A person-sized robot has a grab handle across the back of its shoulders, by which a handler steadies it. Two of these arms, one at each end of the grip, hold it to the torso's flat top plate.

Measure from the rear screw on the plate's top. The two M4 threads for each arm lie 18 mm apart, fore and aft, and the two arms' pairs lie 100 mm apart across the robot. The grip is a 28 mm round bar, 90 mm long, with an M6 thread in each end. Its axis runs across the robot, 30 mm behind the rear screw and 15 mm above the plate, beyond the plate's rear edge. The plate is 8 mm thick.

The handle isn't the lifting point, but someone will lift the whole robot by it. Allow 300 N upward on each arm. Hands touch it all day, so no sharp edges. We need 300 a year, and the same part should fit either end.

A flat profile does this job, so I mill the arm from 10 mm 6061 plate, drill it from two directions and tumble it to take off the sharp edges. Being flat and symmetrical through its thickness, it fits either end of the grip.

Round the grip's screw it is a 30 mm disc, which covers the end of the 28 mm bar and comes down level with the plate's top. A foot 9 mm high runs forward from there over both M4 screws, and a 9 mm radius leads the disc into it.

The weak section is at the rear screw, where the 4.5 mm hole leaves 5.5 mm of width. A pull of 300 N at 30 mm gives 9 N m, and over 5.5 x 9²/6 mm³ that is about 120 MPa, under half of what 6061-T6 yields at. M4 x 16 screws pass the foot and use 7 mm of the plate's thread.

The model, in CadQuery:

```python
"""Handle arm. x points forward and z up; the brief's datum, the rear screw on the plate's top, is at (-56, 0, 462)."""

import math

import cadquery as cq

CLEAR = {2: 2.4, 2.5: 2.9, 3: 3.4, 4: 4.5, 5: 5.5, 6: 6.6}
TORSO_TOP = 462
HANDLE_AT = (-86, 477)
HANDLE_T = 10
HANDLE_SCREW_X = (-56, -38)

(x, z), low = HANDLE_AT, TORSO_TOP
radius = z - low
foot_top = low + 9
foot_end = HANDLE_SCREW_X[1] + 6

# The 9 mm fillet between the round head and the top of the foot
fillet = 9
dz = foot_top + fillet - z
dx = math.sqrt((radius + fillet) ** 2 - dz**2)
share = radius / (radius + fillet)

part = (
    cq.Workplane("XZ")
    .moveTo(x, low)
    .lineTo(foot_end, low)
    .lineTo(foot_end, foot_top)
    .lineTo(x + dx, foot_top)
    .tangentArcPoint((x + dx * share, z + dz * share), relative=False)
    .threePointArc((x - radius, z), (x, low))
    .close()
    .moveTo(x, z)
    .circle(CLEAR[6] / 2)
    .extrude(HANDLE_T / 2, both=True)
)

part = (
    part.copyWorkplane(cq.Workplane("XY", origin=(0, 0, foot_top)))
    .pushPoints([(u, 0) for u in HANDLE_SCREW_X])
    .hole(CLEAR[4], 9)
)

result = part
```
